- Identifies an aircraft vacuum transducer for the fitter, who sees it from one side only and can't turn it once the hoses are on.
- Surface: a smooth stainless steel sleeve, 25.4 mm across and 48 mm long. Measure from its rear end.
- Both ends of the sleeve are weld seams. Keep 2 mm away from each.
- It must stay flat on the curve from -40 to +70 °C, in damp air and with handling.
- It is put on by hand once the case is closed, on 1,000 units a year.

The curve is tight, so the film has to be thin or its edges will lift. Polyester foil 0.1 mm thick bends round 25.4 mm with a strain of only 0.1 / 25.5, or 0.4%, and its own adhesive holds it.

The label wraps 170 degrees. That is just under half a turn, so its whole width faces one side. Laid flat, it is about 38 mm wide.

Along the sleeve it is 33 mm long and starts 3 mm from the rear end, which leaves 12 mm free at the front. Both seams stay clear.

A plain rectangle of one thickness is blanked with a steel-rule die, a cheap tool for this number.

CAD program (build123d, mm):

```python
"""Label, curved as it lies on the sleeve. z runs forward from its rear edge, which is 3 mm from the sleeve's rear end."""

from build123d import *

CASE_D = 25.4
LABEL_L = 33
LABEL_WRAP = 170
LABEL_T = 0.1


def land(d, z0, z1, start=0, end=0):
    """A length of one diameter with its two chamfers; in a bore they are negative."""
    corners = [(d - 2 * start, z0), (d, z0 + abs(start)), (d, z1 - abs(end)), (d - 2 * end, z1)]
    return list(dict.fromkeys(corners))


def half_section(outside, inside=None):
    """The sketch between two profiles, or between one and the axis."""
    corners = outside + (inside or land(0, outside[0][1], outside[-1][1]))[::-1]
    with BuildSketch(Plane.XZ) as sketch:
        Polygon(*[(d / 2, z) for d, z in corners], align=None)
    return sketch.sketch


with BuildPart() as label:
    revolve(half_section(land(CASE_D + 2 * LABEL_T, 0, LABEL_L), land(CASE_D, 0, LABEL_L)), revolution_arc=LABEL_WRAP)

result = label.part
```
